- Carries one of two pivots on which a vehicle's load rack swings up for service.
- It mounts on the hull's rear wall, which is 1.5 mm steel and flexes easily.
- Heights are from the ground, sideways places from the vehicle's middle.
- Pivot: an M6 bolt running sideways, 20.5 mm behind the wall and 240 mm up. An 8 mm long bush bears on the pad's outward face, 85 mm from the middle; the rack's eye, 12.5 mm in radius, turns on it.
- Room on the wall: a switch nut reaches 16 mm from the middle, and socket collars start at 114 mm. The lid's rim ends 258 mm up; the hull's underside is at 136 mm.
- Load: an estimated 460 N up or down at the pivot, when the hull twists on rough ground.
- Left and right are both needed, 1,000 pieces a year in all, for outdoor use.

A thin wall can take this load only if it is spread. At 20.5 mm from the wall, 460 N makes a moment of 9.4 N m. The pad therefore runs 106 mm down the wall, from 255 to 149 mm above the ground. Shared linearly over that height, the moment becomes a pull and a push of about 130 N, 71 mm apart, and the lower end brings the load close to the floor's bend.

It is one 3 mm S235 blank with a single fold, welded to the wall. The wall leg is 44 mm wide and lies inward, between the switch and the pivot, so the rack's eye swings free outside. The ear stands 33 mm out, which leaves 12.5 mm beyond the bolt's axis, and its outer corners have an 8 mm radius.

Two 6.6 mm holes lie 76 mm apart, symmetrical about the middle. Turned end for end, the same piece serves the other side, always with its upper hole in use.

The model, in build123d:

```python
"""Rear pad. Folded angle that stiffens the rear wall. Its ear carries a pivot of the rack in the upper hole, so one piece serves both sides;
z = 0 on the wall, x = 0 on the ear's outside; y runs along the pad's height, with y = 0 at its middle, 202 above the ground."""

from build123d import *

SIDES = ENDS = (-1, 1)
HULL_X = 292
PLATE_T = 3
BAR_W = 25
REAR_PAD, REAR_PAD_HOLES = (44, 106), 76  # the pad takes the load of the hinge down the wall to the floor
MIDDLE = (20, 1.5, 2.5)
HOOP_X = 310
HINGE_X = HOOP_X + (BAR_W - MIDDLE[0]) / 2
CLEAR = {2: 2.4, 3: 3.4, 4: 4.5, 6: 6.6, 8: 9}
ON_EDGE = (Align.CENTER, Align.MIN)


def fold(start, length, t, angle=90, radius=None):
    """A bend of inside radius t, unless one is given. start: x along the bend, y the way the sheet runs, z inward. Gives the same for the flange."""
    outside = (radius or t) + t
    axis = Axis(start.origin + start.z_dir * outside, start.x_dir)
    with BuildSketch(Plane(start.origin, start.x_dir, -start.y_dir)) as section:
        Rectangle(length, t, align=ON_EDGE)
    revolve(section.sketch, axis, angle)
    inward = start.z_dir.rotate(axis, angle)
    return Plane(axis.position - inward * outside, start.x_dir, inward)


def flange(plane, width, height, t):
    """A plain flange on a bend. Gives the plane at its far edge."""
    with BuildSketch(plane) as face:
        Rectangle(width, height, align=ON_EDGE)
    extrude(face.sketch, t, plane.z_dir)
    return Plane(plane.origin + plane.y_dir * height, plane.x_dir, plane.z_dir)


def edge(origin, outward, inward=(0, 0, 1)):
    """Where a bend starts."""
    return Plane(origin, Vector(outward).cross(Vector(inward)), inward)


t, (length, width), reach = PLATE_T, REAR_PAD, HINGE_X - HULL_X
with BuildPart() as pad:
    with Locations((-2 * t, 0)):
        Box(length - 2 * t, width, t, align=(Align.MAX, Align.CENTER, Align.MIN))
    flange(fold(edge((-2 * t, 0, 0), (1, 0, 0)), width, t), width, reach + BAR_W / 2 - 2 * t, t)
    fillet(edges().filter_by(Axis.X).group_by(Axis.Z)[-1], 8)
    with Locations(*[Plane((0, end * REAR_PAD_HOLES / 2, reach), z_dir=(1, 0, 0)) for end in ENDS]):
        Hole(CLEAR[6] / 2)

result = pad.part
```
